On each side of a wheeled patient lifter, one member carries the knee support's socket at the top, stands as a post, and runs forward under the footplate to a front castor. Take the corner where the post's and rail's axes meet as datum, 46 mm above the floor. The socket, 25 mm in diameter and pointing forward, has its axis 253 mm up. A mast plate lies against the post's inner side from 76 to 208 mm up. A 40 mm square cross beam is centred 123 mm ahead, the castor's end plate starts at 429 mm, and the deck's underside is 16 mm above the rail's axis. The castor pushes up with at most 640 N, up to 504 mm ahead, and the knees push the post back with 250 N, up to 462 mm high. 2,000 a year are needed, for indoor use with daily wiping.

The worst moment is at the beam's front wall: 640 N × (504 − 143) mm = 231 N·m. A post joined to a separate rail would put a weld at the corner, in the mast's load path, so this is one bent length that can pass right through the beam.

S355 tube of 30 × 3 mm has a section modulus of 1,565 mm³ and sees 148 MPa, against a yield of 355. The knee load adds little: 250 × 254 / 1,565 = 41 MPa above the mast plate. With its axis at the datum, the 30 mm tube passes 1 mm under the deck.

The single bend has a 56 mm centreline radius. It ends 47 mm before the beam, so the tube is straight where it passes through. The top is coped to a 25 mm saddle that takes the socket across the post, and the front end is cut square for the castor's end plate.

CAD program (build123d, mm):

```python
"""Side tube. One length from the knee socket to the front castor, so that no joint carries the mast's moment. The origin is the corner where the post's and rail's axes meet; x runs forward and y up."""

import math
from build123d import *

THICK_PLATE = 6
TUBE_WALL = 2
POST_X, POST_Y, POST_D, POST_BEND = 118, 127, 30, 56
POST_WALL = 3
RAIL_Z = 46
SOCKET_D = 25
SOCKET_Z = 299
FRONT_CASTOR = (POST_X, 614)
PAD_REACH = 52


def sin(degrees):
    return math.sin(math.radians(degrees))


def cos(degrees):
    return math.cos(math.radians(degrees))


def tan(degrees):
    return math.tan(math.radians(degrees))


def step(point, length, degrees):
    return (point[0] + length * cos(degrees), point[1] + length * sin(degrees))


def heading(start, end):
    return math.degrees(math.atan2(end[1] - start[1], end[0] - start[0]))


def rounded_line(points, closed=False):
    """Lines and arcs through corners (x, y) or (x, y, radius)."""
    spots, pieces = [Vector(p[0], p[1]) for p in points], []
    for i, (point, at) in enumerate(zip(points, spots)):
        if len(point) < 3 or not point[2]:
            pieces.append((at, None, at))
            continue
        back, on = (spots[i - 1] - at).normalized(), (spots[(i + 1) % len(spots)] - at).normalized()
        half = back.get_angle(on) / 2
        reach = point[2] / tan(half)
        pieces.append((at + back * reach, at + (back + on).normalized() * (point[2] / sin(half) - point[2]), at + on * reach))
    edges = []
    for i, (start, middle, end) in enumerate(pieces):
        if middle is not None:
            edges.append(Edge.make_three_point_arc(start, middle, end))
        if closed or i + 1 < len(pieces):
            edges.append(Edge.make_line(end, pieces[(i + 1) % len(pieces)][0]))
    return Wire(edges)


def bent_tube(points, d, wall=TUBE_WALL):
    path = rounded_line(points)
    with BuildPart() as tube:
        with BuildSketch(Plane(origin=points[0][:2], x_dir=(0, 0, 1), z_dir=step((0, 0), 1, heading(*points[:2])))):
            Circle(d / 2)
            Circle(d / 2 - wall, mode=Mode.SUBTRACT)
        sweep(path=path)
    return tube.part


SIDE_TUBE_PATH = [(0, SOCKET_Z - RAIL_Z), (0, 0, POST_BEND), (FRONT_CASTOR[1] - PAD_REACH - THICK_PLATE - POST_Y, 0)]

with BuildPart() as tube:
    add(bent_tube(SIDE_TUBE_PATH, POST_D, POST_WALL))
    with Locations(SIDE_TUBE_PATH[0]):
        Cylinder(SOCKET_D / 2, 2 * POST_D, rotation=(0, 90, 0), mode=Mode.SUBTRACT)  # saddle for the knee socket

result = tube.part
```
